Rain and dust must stay out of a robot's battery where its case closes over a flat floor, and this part fills the joint. The floor has a groove round its edge, 4.4 mm high. The groove's bottom is a rectangle of 72.9 × 312.9 mm with its corners cut off by 5.7 mm. The case's inner wall stands 2.55 mm outside it all round, and slides down past the seal when the battery is shut. The floor itself is 77.2 × 317.2 mm above and below the groove, and the seal has to get over that edge. The case is thin plastic and may not be bulged by the pressure. It is opened only for repair. 20 are fitted a year.

The wall is thin, so the seal must be soft. I choose closed-cell EPDM foam, which takes up no water and closes under light pressure.

It is a ring 3.7 mm wide. In the 2.55 mm gap it is squeezed by (3.7 − 2.55) / 3.7 = 31%, which leaves some squeeze if the printed case is slightly off size. At 4 mm thick it lies in the 4.4 mm groove with a little room, so the sliding case does not drag it out over the edge.

The 31% holds only where the wall stays put, and the case's two long sides would not do so alone. Even soft foam presses back with about 0.02 N/mm², which is 0.08 N on each millimetre of wall. These walls are 3 mm thick, and the case itself leaves them free at the bottom. A strip of PA12 held only at its top, 125 mm up, would give by 0.08 × 125³ / (3 × 1700 × 3³ / 12) = 14 mm. If the case's ends hold back four fifths of that, 2.7 mm is left under full pressure. The foam slackens as the wall gives, so the wall would bulge by about 1.15 × 2.7 / (1.15 + 2.7) = 0.8 mm at mid-length, and the squeeze there would drop to about 9%. A slightly oversize print could then leak. So I ask the floor's designer for three lugs on each long side, 80 mm apart, 15 mm wide and 4 mm thick. They start from the underside of the floor's edge, reach under the case's foot and stand 8 mm up outside it, 0.2 mm clear, to hold the wall in. Between two lugs the lowest 20 mm of the wall, taken as a beam, gives by only 0.08 × 80⁴ / (384 × 1700 × 20 × 3³ / 12) = 0.1 mm. With the 0.2 mm of play the wall moves by about 0.3 mm, and the squeeze stays at (1.15 − 0.3) / 3.7 = 23% or more. The seal needs no change for the lugs, but it depends on them: on a floor without them it bulges the case.

The ring is laser-cut in one piece from 4 mm sheet. A strip would waste less foam, but its butt joint could leak. The inner outline matches the groove's bottom, cut corners included, so the ring lies in place without folds. To pass the floor's edge it stretches by about 2% in length, which the foam does easily.

CAD program (build123d, mm):

```python
"""Battery seal. Lies in a groove round the tray, where the case squeezes it by 31%"""

from build123d import *

GASKET_T = 4
BATTERY_W = 84
BATTERY_WALL = 3
BATTERY_SEAL_GAP = 2.55
BATTERY_SEAL_W = 3.7
BATTERY_SIDE = [(-146, 0), (178, 0), (178, 42, 14), (98, 134, 30), (-108, 134, 30), (-146, 98, 30)]  # y, height, corner radius
CUT = Mode.SUBTRACT


def outline(corners):
    """A sketch through corners (x, y) or (x, y, radius)."""
    points = [c[:2] for c in corners]
    clockwise = sum(a[0] * b[1] - a[1] * b[0] for a, b in zip(points, points[1:] + points[:1])) < 0
    with BuildSketch(mode=Mode.PRIVATE) as shape:
        Polygon(*(points[::-1] if clockwise else points), align=None)
        for x, y, radius in (c for c in corners if len(c) == 3):
            fillet(shape.vertices().sort_by_distance((x, y, 0))[0], radius)
    return shape.sketch


def prism(corners, start, end, plane=Plane.XY):
    """An outline on a plane, extruded along the plane's normal from start to end."""
    sketch = outline(corners)
    with BuildPart(mode=Mode.PRIVATE) as body:
        extrude(plane.offset(start) * sketch, amount=end - start, dir=plane.z_dir)
    return body.part


def tray_outline(gap):
    """The plan of the case's room, less a gap all round."""
    (y0, _), (y1, _) = BATTERY_SIDE[:2]
    inset = BATTERY_WALL + gap
    w, bevel = BATTERY_W / 2 - inset, 9 - 0.6 * inset
    half = [(w - bevel, y0 + inset), (w, y0 + inset + bevel), (w, y1 - inset - bevel), (w - bevel, y1 - inset)]
    return half + [(-u, v) for u, v in half[::-1]]


with BuildPart() as seal:
    add(prism(tray_outline(BATTERY_SEAL_GAP - BATTERY_SEAL_W), 0, GASKET_T))
    add(prism(tray_outline(BATTERY_SEAL_GAP), 0, GASKET_T), mode=CUT)

result = seal.part
```
